On each side of a robot's base a fork pocket lets a truck lift the whole machine, about 1,100 kg. Please design the piece that carries one pocket off its mounting plate.

Datum: centre of the plate's outer face. The plate is 170 wide and 130 high. Its four M12 cap screws sit at (±68, ±51), with heads 18 across, and must stay reachable. The pocket is a 160 × 80 steel hollow section lying on its side; its nearest face stands 56 mm out, 80 high with 10 mm corner radii, centred on the plate's height. Both neighbours are weldable mild steel.

One pocket carries 5.4 kN at its middle, 136 mm from the plate, and jolts may double that. Indoor use. We need 400 a year.

The piece is a short cantilever between two flat faces, so a length of hollow section sawn square does the job with no other work. S235 welds to both neighbours.

Height is limited by the pocket: 80 less two 10 mm corners leaves 60 mm of flat to weld on. A 60 mm section uses all of it. The screw heads start 42 mm from the middle, so they clear the stub by 12 mm.

Width is free, and 120 mm spreads the weld along the pocket. With a 5 mm wall the section modulus is about 32,000 mm³. The moment is 5.4 kN × 136 mm = 734 N m, which gives 23 MPa at the plate, or 46 MPa in a jolt. That is a fifth of the yield stress and leaves room for the weld. The length is the gap itself, 56 mm.

The model, in CadQuery:

```python
"""Pocket stub."""

import cadquery as cq

PAD_X = 288
POCKET_WALL = 5
POCKET_X = 356
STUB_W, STUB_H, STUB_WALL = 120, 60, 5
POCKET_PLATE_T = 12
POCKET_CORNER = 2 * POCKET_WALL
STUB_L = POCKET_X - PAD_X - POCKET_PLATE_T
width = STUB_W
height = STUB_H
wall = STUB_WALL
length = STUB_L

bore = (
    cq.Workplane("XY")
    .rect(width - 2 * wall, height - 2 * wall)
    .extrude(length)
    .edges("|Z")
    .fillet(POCKET_CORNER - wall)
)

result = (
    cq.Workplane("XY")
    .rect(width, height)
    .extrude(length)
    .edges("|Z")
    .fillet(POCKET_CORNER)
    .cut(bore)
)
```
